The idler wheel of a rover's track turns on this fixed axle, which is held at both ends and can be shifted to tension the belt. Distances are from the wheel's middle.

- Wheel: two bronze bushes, 12 mm bore, centred 9.7 mm to each side.
- Thrust washers, 1.6 mm thick with 8.4 mm bore, lie against the side plates, whose facing sides are at 17.5 mm.
- Beyond those faces each end passes 8.5 mm slots. The clamped stack is 12 mm thick on one side and 15 mm on the other, and then comes an M8 lock nut 9.2 mm high.
- An M4 screw in each stack pushes on the axle from the front and holds it against the belt. It bears 25.25 mm from the middle on the thicker side and 24.75 mm on the other, and needs a plain surface there.
- Once the track is closed, only the ends can be reached. The axle must not turn while a nut is tightened.
- Belt pull: 400 N at the middle. The wheel turns at 55 rpm.
- Wet, gritty floors.
- 120 a year.

The bushes run directly on this surface in wet grit, so it has to resist rust without a coating. Stainless 303 does, and it turns easily.

The body is 11.97 mm in diameter, 0.03 mm under the bushes' bore, and 31.8 mm long. With two washers it fills the 35 mm between the plates, so the nuts clamp against solid shoulders and leave the wheel free.

Both ends are 8 mm in diameter and 28 mm long, with an M8 thread on the last 16.5 mm. The thicker stack decides that length: it takes up 1.6 + 15 + 9.2 = 25.8 mm. Making both ends alike means the axle fits either way round.

One full pitch of 1.25 mm should stand beyond the nut's locking insert, and the end has a 0.4 mm chamfer. That takes 25.8 + 0.4 + 1.25 = 27.45 mm. Ends of 26 mm would be about 1.5 mm too short: only 0.2 mm would pass the nut, less than the chamfer. The thread begins 11.5 mm from the shoulder, and the tension screws reach to 11.35 mm at most, so they bear on plain surface.

Bending is worst beside the shoulder, where the end is still plain. With 200 N taken up near the middle of the thicker stack, a lever of about 9.3 mm, the stress is near 37 MPa.

A 4 mm hex socket in each end, 4 mm deep, takes a key while the nut is turned. The hole under it goes 2 mm deeper, for the broach's chips.

CAD program (CadQuery, mm):

```python
"""Idler axle."""

import math
import cadquery as cq

M8 = 8
LEAD_IN = 0.4
BELT_W = 41
PLATE_T = 3
TRACK_GAP = BELT_W - 2 * PLATE_T  # between the two plates
BUSH_BORE = 12
THRUST_T = 1.6
AXLE_PLAY = 0.03
AXLE_BODY_L = TRACK_GAP - 2 * THRUST_T
AXLE_END_L = 28  # a full pitch of thread passes the lock nut on the thicker stack
AXLE_KEY, AXLE_KEY_PLAY, AXLE_KEY_L, CHIP_ROOM = 4, 0.05, 4, 2  # a hex key holds the axle while its nuts are turned; blind broached sockets are drilled deeper


def turned(radius, half_length):
    """Round bar centred on the origin, with a lead-in on both ends."""
    return cq.Workplane("XY").cylinder(2 * half_length, radius).faces("<Z or >Z").edges().chamfer(LEAD_IN)


def drill_point(diameter):
    return diameter / 2 / math.tan(math.radians(59))


def drilled(diameter, start, end):
    """A blind hole drilled downwards, with its point."""
    return (
        cq.Workplane("XZ")
        .polyline([(0, start), (diameter / 2, start), (diameter / 2, end), (0, end - drill_point(diameter))])
        .close()
        .revolve(360, (0, 0), (0, 1))
    )


body, half = (BUSH_BORE - AXLE_PLAY) / 2, AXLE_BODY_L / 2
end = half + AXLE_END_L

socket = (
    cq.Workplane("XY", origin=(0, 0, end))
    .polygon(6, (AXLE_KEY + AXLE_KEY_PLAY) / math.cos(math.radians(30)))
    .extrude(-AXLE_KEY_L)
    .union(drilled(AXLE_KEY, end, end - AXLE_KEY_L - CHIP_ROOM))
)

axle = turned(M8 / 2, end).union(turned(body, half)).cut(socket).cut(socket.mirror("XY"))

result = axle
```
